- Upright between waist and shoulders of a waiter robot; it carries both arms.
- Datum: its own axis, z = 0 at its lower end.
- Below: stands on a 6 mm steel foot plate, 88 × 100 mm. Two retaining strips lie on this plate, with their inner edges at x = ±22, so the mast and its joint must stay between them.
- Above: carries at z = 186 a 6 mm steel plate, 64 × 42 mm, that takes the shoulder bar. The bar's two M6 screws go right through this plate at x = ±22, y = 0, and end 0.5 mm below it, so the mast and its joint must stay between them too.
- Worst load: a guest puts 200 N on one hand, 428 mm ahead of the axis and 223 aside, with a 15 kg tray 270 ahead.
- Indoors; 120 a year.

The load is bending both ways: 200 × 0.428 + 147 × 0.27 = 125 N m forward and 200 × 0.223 = 45 N m sideways. A closed square tube takes both and gives flat sides to weld.

A 30 × 30 × 3 mm tube has a section modulus of about 2,340 mm³ with its rounded corners. The two moments add up to 73 MPa at a corner, far below the 355 MPa of S355, which leaves room for the welds. What keeps the arms from nodding is the tube's stiffness: with a second moment of area of 35,100 mm⁴, its top tilts forward by 125,000 × 186 / (210,000 × 35,100) = 0.0032 rad, which lowers the hand by about 1.4 mm.

The bar's screws set the upper limit. At 30 mm wide, the tube leaves 4 mm on each side up to their holes, enough for a 3 mm fillet weld, where a 40 mm tube would overlap the holes by 1. At the foot, the strips leave 7 mm on each side for the weld. It is simply sawn square to 186 mm. All holes are left to the plates, so the tube itself has no weak section.

CAD program (build123d, mm):

```python
"""Mast."""

from build123d import *

WALL = 3
WAIST = 990
THICK = 6
WAIST_PLATE_Z = WAIST - WALL - THICK
BAR_Z = 1185
WAIST_PLATE_TOP = WAIST_PLATE_Z + THICK
MAST = 30
MAST_WALL = 3
MAST_FROM = WAIST_PLATE_TOP + THICK
MAST_TO = BAR_Z - THICK

with BuildPart() as mast:
    with BuildSketch():
        RectangleRounded(MAST, MAST, 2 * MAST_WALL)
        RectangleRounded(MAST - 2 * MAST_WALL, MAST - 2 * MAST_WALL, MAST_WALL, mode=Mode.SUBTRACT)
    extrude(amount=MAST_TO - MAST_FROM)

result = mast.part
```
